The robot wears running shoes, and this is the pale rear part of the upper: sides and heel. It should look stitched and laced.

Dimensions are from the ankle's centre, y back, z up. A foot plate lies with its top at z = -35 and has two free 3.4 mm holes at x = ±16, y = 54. The sole's rim meets your part at z = -31, where the shoe is about 71 mm wide and reaches y = 73. In front a toe cap ends along a line through (y, z) = (-52, -45), (-58, -22), (-58, 2) and (-44, 18).

The shin comes down inside the shoe: two cheeks, 58 mm over their outsides, rounded at 18 mm round the ankle. The foot tilts 45 degrees up and down against it, and 25 degrees sideways, which narrows beyond 15 degrees of pitch to 3 at 45. Expect scuffs and kicks, no steady load. Make it removable from below. 200 a year.

The tilting shin decides the collar. A point on its outside 30 mm up swings out to 29 cos 25° + 30 sin 25° = 39 mm, at a height of 15 mm. The shoe is only 37 mm to a side, so a wall that high would be struck. I drop the collar to z = 2 beside the ankle and let it rise to about 15 toward the heel only behind y = 20. A collar at z = 4 that rises from y = 18 would clear the shin with the foot level, but not with the toes 15 degrees down: the shin's rear edge then stands at y = 20, where that collar would be at z = 5.2 and the shoe's inside is only 33.8 mm to a side, and it reaches 29 cos 25° + 19.3 sin 25° = 34.4 mm, 0.6 mm too far. At the lower collar it reaches 29 cos 25° + 15.8 sin 25° = 33 mm and the inside is at 34 mm, which leaves about 1 mm.

The shell has 1.8 mm walls and keeps 0.3 mm to the toe cap. Two bosses of 7.5 mm stand on the foot plate, with 2.3 mm pilot holes for thread-forming screws from below. A 3 mm web joins them to each other and to both walls, so a kick doesn't bend them.

The web alone doesn't hold the walls against a kick: from it they run 110 mm forward. Taken as a flat strip 33 mm high (I = 33 · 1.8³ / 12 = 16 mm⁴, E = 1700 MPa), a wall with a free front end would give 110³ / (3 · 1700 · 16) = 16 mm there under a single newton. So each wall has a tab at y = -35, 30 mm long and 4 mm thick, that reaches down to z = -36.5 between the sole's wall and the foot plate's edge, which lies 27 mm from the middle. The tab keeps 0.3 mm to the plate, and a 4 mm shelf just above the sole's rim joins it to the wall. Alone it would be a hinge: a newton at the collar, 37 mm above the plate, would still twist the wall (G = 600 MPa, torsion constant 33 · 1.8³ / 3 = 64 mm⁴) in by 37² · 89 / (600 · 64) = 3 mm. So each tab also has a foot, as long and as thick, that lies on the plate and reaches in to 21 mm from the middle. The wall then bends mainly above the shelf, where 30 mm of it have I = 15 mm⁴, by about 29³ / (3 · 1700 · 15) = 0.3 mm.

For the look there are three 2.5 mm eyelets a side and seam grooves 0.6 mm deep, which leave 1.2 mm of wall. Sintered PA12 is tough and gives all of this in one piece, ready for paint.

The model, in build123d:

```python
"""Shoe quarter."""

import math
from functools import cache
from build123d import *

def polar(r, angle):
    return r * math.cos(math.radians(angle)), r * math.sin(math.radians(angle))


def frame(origin, z, x=None):
    """The place at origin whose z axis (and x axis) point as given."""
    return Plane(origin=origin, z_dir=z, x_dir=x).location


BELOW = (0, 0, -1)
FLIP = Rot(180, 0, 0)
TAPPING_L = 13
TAPPING_PILOT = 2.3
BOSS_D = 7.5
SHEET_T = 2.28
FOOT_Z = -35
FOOT_T = SHEET_T
SHOE_SCREWS = [frame((s * x, y, FOOT_Z), BELOW) for x, y in ((22.5, -77), (16, 54)) for s in (-1, 1)]
WALL, SEAM = 1.8, 0.3
SHOE = ((-42, 30, -76, 64, 6, 2.6), (-37, 34, -85, 72, 7, 2.6), (-28, 36, -86, 74, 8, 2.6), (-10, 37, -86, 72, 8, 2.6), (8, 37, -85, 64, 8, 2.6), (24, 32, -85, 50, 8, 2.6),
        (32, 24, -84, 40, 8, 2.6), (35, 15, -80, 34, 8, 2.6))
WELT_Z = -31
TOE_LINE = ((-52, -45), (-58, -22), (-58, 2), (-44, 18), (-54, 40))  # where the toe cap ends, seen from the side
SHOE_COLLAR = ((-44, 18), (-25, 2), (24, 2), (38, 15), (90, 12))  # top edge of the quarter
SHOE_SEAMS, SHOE_SEAM = (((10, -19), 140, 0), ((33, 1), 40, 80)), (1.4, 0.6)  # over the rand and before the heel counter: middle, length, slope; width and depth
SHOE_EYELETS, EYELET_D = ((-26, -9), (-4, -9), (18, -9)), 2.5
TAB_Y, TAB_T, TAB_Z = (-50, -20), 4, -36.5  # a tab on each wall, between the foot plate's edge and the sole's wall: its ends, thickness and tip
TAB_X = (21, 27 + SEAM)  # inner faces of the tab's foot, which lies on the plate, and of the tab, beside the plate's edge


def rod(place, d, length):
    """A cylinder along the z axis of place."""
    return place * Solid.make_cylinder(d / 2, length)


def block(x0, x1, y0, y1, z0, z1):
    return Pos(x0, y0, z0) * Solid.make_box(x1 - x0, y1 - y0, z1 - z0)


def even(rows, count):
    """Rows at even steps, on curves through the given ones that never overshoot them."""
    steps = [math.hypot(b[0] - a[0], max(abs(v - u) for u, v in zip(a[1:4], b[1:4]))) for a, b in zip(rows, rows[1:])]
    rates = [[(v - u) / h for u, v in zip(a, b)] for a, b, h in zip(rows, rows[1:], steps)]
    slopes = [rates[0], *([2 * p * q / (p + q) if p * q > 0 else 0 for p, q in zip(a, b)] for a, b in zip(rates, rates[1:])), rates[-1]]
    for i in range(count):
        s, k = i * sum(steps) / (count - 1), 0
        while k < len(steps) - 1 and s > steps[k]:
            s, k = s - steps[k], k + 1
        t, h = s / steps[k], steps[k]
        yield [(1 + 2 * t) * (1 - t) ** 2 * a + t * (1 - t) ** 2 * h * p + t * t * (3 - 2 * t) * b + t * t * (t - 1) * h * q
               for a, b, p, q in zip(rows[k], rows[k + 1], slopes[k], slopes[k + 1])]


def section(z, half, front, back, n_front, n_back, count=32):
    """A closed outline at z; n is 2 for an ellipse and 8 for nearly square."""
    points = []
    for k in range(count):
        c, s = polar(1, (k + 0.5) * 360 / count + 90)
        n = n_back if s > 0 else n_front
        r = (abs(c) ** n + abs(s) ** n) ** (-1 / n)
        points.append((half * r * c, (front + back) / 2 + (back - front) / 2 * r * s, z))
    return Wire([Edge.make_spline(points, periodic=True, parameters=list(range(count + 1)))])


@cache
def skin(rows, wall=0, ends=(0, 0)):
    """The smooth solid through rows, or with wall the room inside it; ends shifts its bottom and top inward."""
    inner = []
    for k, (z, half, front, back, *n) in enumerate(rows):
        a, b = rows[max(k - 1, 0)], rows[min(k + 1, len(rows) - 1)]
        dx, df, db = (wall * min(math.hypot(1, (b[i] - a[i]) / (b[0] - a[0])), 3) for i in (1, 2, 3))
        lift = ends[0] * (k == 0) - ends[1] * (k == len(rows) - 1)
        if abs(lift) >= abs(wall):
            dx = df = db = wall
        inner.append((z + lift, half - dx, front + df, back - db, *n))
    return Solid.make_loft([section(*row) for row in even(inner, 2 * len(rows))])


def pilot_hole(place, depth=TAPPING_L):
    """Cutter for a tapping screw that goes in against the z of place."""
    return rod(place * FLIP, TAPPING_PILOT, depth)


def within(rows, solids):
    """Bosses and ribs, trimmed to end inside the wall of a skin."""
    return [solid & skin(rows, WALL / 2, (WALL / 2, WALL / 2)) for solid in solids]


@cache
def shoe_shell():
    floor = FOOT_Z - FOOT_T - SHOE[0][0]
    with BuildPart() as shell:
        add(skin(SHOE))
        add(skin(SHOE, WALL, (-1, WALL)) & block(-50, 50, -100, 100, SHOE[0][0] + floor, 50), mode=Mode.SUBTRACT)
    return shell.part


def shoe_seams():
    """Cutter for the grooves between the quarter's panels."""
    with BuildPart() as grooves:
        with BuildSketch(Plane.YZ):
            for middle, length, slope in SHOE_SEAMS:
                with Locations(middle):
                    Rectangle(length, SHOE_SEAM[0], rotation=slope)
        extrude(amount=50, both=True)
        add(skin(SHOE, SHOE_SEAM[1], (-1, -1)), mode=Mode.SUBTRACT)
    return grooves.part


with BuildPart() as quarter:
    with BuildSketch(Plane.YZ) as side:
        Polygon(*[(y + SEAM, z) for y, z in TOE_LINE[3::-1]], (90, -45), *SHOE_COLLAR[:0:-1], align=None)
        fillet([v for v in side.vertices() if -30 < v.X < 50], 15)
        with Locations(*SHOE_EYELETS):
            Circle(EYELET_D / 2, mode=Mode.SUBTRACT)
    extrude(amount=50, both=True)
    add(shoe_shell(), mode=Mode.INTERSECT)
    add(block(-50, 50, -100, 100, -50, WELT_Z), mode=Mode.SUBTRACT)
    y = SHOE_SCREWS[2].position.Y
    add(within(SHOE, [block(-40, 40, y - 1.5, y + 1.5, WELT_Z, FOOT_Z + 11)]))
    foot, edge = TAB_X
    # The tab's foot, the tab, and the shelf that joins them to the wall
    tab = ((foot, edge + TAB_T, FOOT_Z, FOOT_Z + TAB_T), (edge, edge + TAB_T, TAB_Z, WELT_Z + TAB_T), (edge, 40, WELT_Z, WELT_Z + TAB_T))
    add(within(SHOE, [block(*sorted((s * a, s * b)), *TAB_Y, low, high) for a, b, low, high in tab for s in (-1, 1)]))
    add([rod(p * FLIP, BOSS_D, 11) for p in SHOE_SCREWS[2:]])
    add([pilot_hole(p, 11) for p in SHOE_SCREWS[2:]], mode=Mode.SUBTRACT)
    add(shoe_seams(), mode=Mode.SUBTRACT)

result = quarter.part
```
